A toy robot's torso spins endlessly, clockwise seen from above, on a post that stays fixed in the pelvis, while a 3 mm steel shaft turns inside the post to drive the legs. With z up from the waist plane, the two pelvis halves close round it with a 12.1 mm hole in a roof at z -0.5 to -2, and below that a slot over a shelf at -4.05, 12.2 mm wide in x where the halves meet and 12.05 mm at 8 mm in front and behind; the torso halves bear on it in a 12.2 mm bore from z 0 to 2.85; the gearbox floor rests on it at 6.7 with a 6.2 mm bore up to 9.6; and the shaft's lower pinion starts at -2.85. A 12-tooth pinion of module 0.5, shifted +0.3, walks round it at 13.5 mm with its teeth at z 3.4 to 6.5 and up to 130 mN·m about the waist, and a ball of 1.4 mm radius, sprung down with 4.6 N at x -1, y 7.65, must drop 1.1 mm and stop the torso there, and hold it against the 19 mN·m with which the leg drive pushes it on. As the ball drops, a leaf switch above it has the motor stopped; 100,000 a year.

Bearing, gear, stop and shaft guide all share one axis, so one acetal moulding does the four jobs and runs on ABS and steel with a little grease. At 13.5 mm from a 12-tooth pinion the gear needs 42 teeth, shifted -0.3 to match. 130 mN·m is then 12.4 N at the teeth.

The 12 mm bearing lies between the gear and a flange, so two slides form it in the mould. The torso and pelvis halves close round it from the sides. The flange is 12.1 x 16 mm, and its flats stop it turning. Near its ends the slot grips it by up to 0.03 mm, which takes out the play.

A ring-shaped hollow from below keeps the outer tube near 1.6 mm thick and leaves an inner tube with a 3.1 mm bore for the shaft. A 6 mm spigot centres the gearbox.

The notch in the gear's top has an 11.5° ramp, about 40° of turn long, to let the torso slow. A 36° flank then stops it, but only once the motor has stopped: under 4.6 N it holds 4.6 x tan 36° x 7.7 = 26 mN·m before friction. That is enough for the leg drive's 19 mN·m, but not for the 130 mN·m of the waist's own drive.

CAD program (CadQuery, mm):

```python
"""Waist post. Fixed in the pelvis: the torso turns on it, the waist pinion walks round its gear, and the notch marks the front."""

import cadquery as cq
from math import acos, atan2, cos, degrees, hypot, pi, radians, sin, tan

DRAFT = 1.5
RIB_DRAFT = 0.6


def polar(radius, angle, centre=(0, 0)):
    return centre[0] + radius * cos(radians(angle)), centre[1] + radius * sin(radians(angle))


MODULE, PRESSURE_ANGLE, THINNING, TIP_LAND = 0.5, 20, 0.06, 0.22
BODY_BORE = 3.1
POST_TEETH = 42
SHIFT = 0.3  # of the small pinions; their wheels have as much less
bearing = lambda a, b: degrees(atan2(b[1] - a[1], b[0] - a[0]))
POST_GEAR_Z = (3.2, 6.2)
POST_D, POST_SPIGOT_D, POST_TOP, POST_FLANGE, POST_FLANGE_Z = 12, 6, 9.8, (6, 8), (-4, -2.4)
DETENT_AT = (-1, 7.65)
DETENT_DEPTH = 1.1
DETENT_BALL_R, NOTCH_SLOPE, RAMP_SLOPE, NOTCH_R = 1.4, 36, 11.5, (6.1, 9.25)
TUB_Z = (6.7, 14, 22)
WALK_SHAFT_Z = (-6.6, -2.85, 9.95, 14.2)  # end, shoulders, end


def rounded(x, y, z, radius):
    """A rectangle of half sizes x and y at height z, with parabolic corners."""
    u, v = x - radius, y - radius
    return (
        cq.Workplane("XY", origin=(0, 0, z))
        .moveTo(-u, -y)
        .lineTo(u, -y)
        .bezier([(x, -y), (x, -v)], includeCurrent=True)
        .lineTo(x, v)
        .bezier([(x, y), (u, y)], includeCurrent=True)
        .lineTo(-u, y)
        .bezier([(-x, y), (-x, v)], includeCurrent=True)
        .lineTo(-x, -v)
        .bezier([(-x, -y), (-u, -y)], includeCurrent=True)
        .wire()
        .val()
    )


def turned(profile):
    """A body of revolution through (diameter, station) points."""
    points = [(0, profile[0][1]), *((d / 2, s) for d, s in profile), (0, profile[-1][1])]
    return cq.Workplane("XZ").polyline(points).close().revolve(360, (0, 0, 0), (0, 1, 0))


def ring(z0, z1, inside, outside, draft=RIB_DRAFT):
    """A round wall with its given sizes at z0, thicker toward z1."""
    slope = tan(radians(draft))
    growth = abs(z1 - z0) * slope
    inner = inside / 2 - 0.01 * growth
    points = [(inner, z0), (outside / 2, z0), (outside / 2 + growth, z1), (inner - growth, z1)]
    return cq.Workplane("XZ").polyline(points).close().revolve(360, (0, 0, 0), (0, 1, 0))


def half_tooth(teeth, shift, radius):
    """Half the angle that an involute tooth spans at a radius."""
    alpha, pitch = radians(PRESSURE_ANGLE), MODULE * teeth / 2
    roll = acos(min(pitch * cos(alpha) / radius, 1))
    return (MODULE * (pi / 2 + 2 * shift * tan(alpha)) - THINNING) / (2 * pitch) + tan(alpha) - alpha - tan(roll) + roll


def tip_radius(teeth, shift):
    tip = MODULE * (teeth / 2 + 1 + shift)
    while 2 * tip * half_tooth(teeth, shift, tip) < TIP_LAND:
        tip -= 0.01
    return tip


def spur(teeth, z0, z1, shift=0):
    root, tip = MODULE * (teeth / 2 - 1.25 + shift), tip_radius(teeth, shift)
    base = MODULE * teeth / 2 * cos(radians(PRESSURE_ANGLE))
    middle = (base + tip) / 2

    def at(r, way, k):
        return polar(r, 360 * k / teeth + way * degrees(half_tooth(teeth, shift, r)))

    gear = cq.Workplane("XY", origin=(0, 0, z0)).moveTo(*at(root, -1, 0))
    for k in range(teeth):
        if k:
            gear = gear.lineTo(*at(root, -1, k))
        gear = (
            gear.lineTo(*at(base, -1, k))
            .threePointArc(at(middle, -1, k), at(tip, -1, k))
            .lineTo(*at(tip, 1, k))
            .threePointArc(at(middle, 1, k), at(base, 1, k))
            .lineTo(*at(root, 1, k))
        )
    return gear.close().extrude(z1 - z0)


def bore(d, z0, z1, lead=0.3):
    """A hole with a lead-in at both ends."""
    return turned([(d + 2 * lead, z0 - 0.01), (d, z0 + lead), (d, z1 - lead), (d + 2 * lead, z1 + 0.01)])


def detent_notch():
    """The torso spins clockwise. The detent runs down a long ramp, which opens the leaf switch in time for the motor to slow, and meets a steep flank.
    That flank also takes the reaction of the walking drive."""
    radius, top = hypot(*DETENT_AT), POST_GEAR_Z[1] + 0.1
    centre = POST_GEAR_Z[1] - DETENT_DEPTH + DETENT_BALL_R
    steep, gentle = (tan(radians(a)) for a in (NOTCH_SLOPE, RAMP_SLOPE))
    flank, ramp = (centre - DETENT_BALL_R / cos(radians(a)) for a in (NOTCH_SLOPE, RAMP_SLOPE))  # their heights under the ball
    low, end = (flank - ramp) / (steep + gentle), (top - ramp) / gentle
    floor = [((flank - top) / steep, top), *((s, ramp + gentle * s) for s in (low + (end - low) * k / 4 for k in range(5)))]
    sections = []
    for s, z in floor:
        angle = bearing((0, 0), DETENT_AT) + degrees(s / radius)
        corners = [(NOTCH_R[0], z), (NOTCH_R[1], z), (NOTCH_R[1], top + 0.3), (NOTCH_R[0], top + 0.3)]
        sections.append(cq.Wire.makePolygon([cq.Vector(*polar(r, angle), h) for r, h in corners], close=True))
    return cq.Workplane(obj=cq.Solid.makeLoft(sections, True))


foot = WALK_SHAFT_Z[1] + 0.25  # of the shaft's bearing; the shaft's lower pinion reaches up into the flange, so that the legs' crown gear can roll into mesh with it from the front

body = turned([(POST_D, POST_FLANGE_Z[1] - 0.5), (POST_D, POST_GEAR_Z[0] + 1), (9, POST_GEAR_Z[0] + 1), (9, TUB_Z[0]), (POST_SPIGOT_D, TUB_Z[0]),
               (POST_SPIGOT_D, POST_TOP - 0.4), (POST_SPIGOT_D - 0.8, POST_TOP)])

narrowing = (POST_FLANGE_Z[1] - POST_FLANGE_Z[0]) * tan(radians(DRAFT))
flange = cq.Workplane(obj=cq.Solid.makeLoft([
    rounded(POST_FLANGE[0] + 0.05, POST_FLANGE[1], POST_FLANGE_Z[1], 1),
    rounded(POST_FLANGE[0] + 0.05 - narrowing, POST_FLANGE[1] - narrowing, POST_FLANGE_Z[0], 1),
], True))

pocket = cq.Workplane("XY", origin=(0, 0, POST_FLANGE_Z[0] - 1)).circle(7 / 2).extrude(foot - POST_FLANGE_Z[0] + 1)

result = (
    spur(POST_TEETH, *POST_GEAR_Z, -SHIFT)
    .union(body)
    .union(flange)
    .cut(ring(POST_GEAR_Z[0] + 1.4, POST_FLANGE_Z[0] - 1, 5.4, 8.6))
    .cut(pocket)
    .cut(detent_notch())
    .cut(bore(BODY_BORE, foot, POST_TOP, 0.15))
)
```
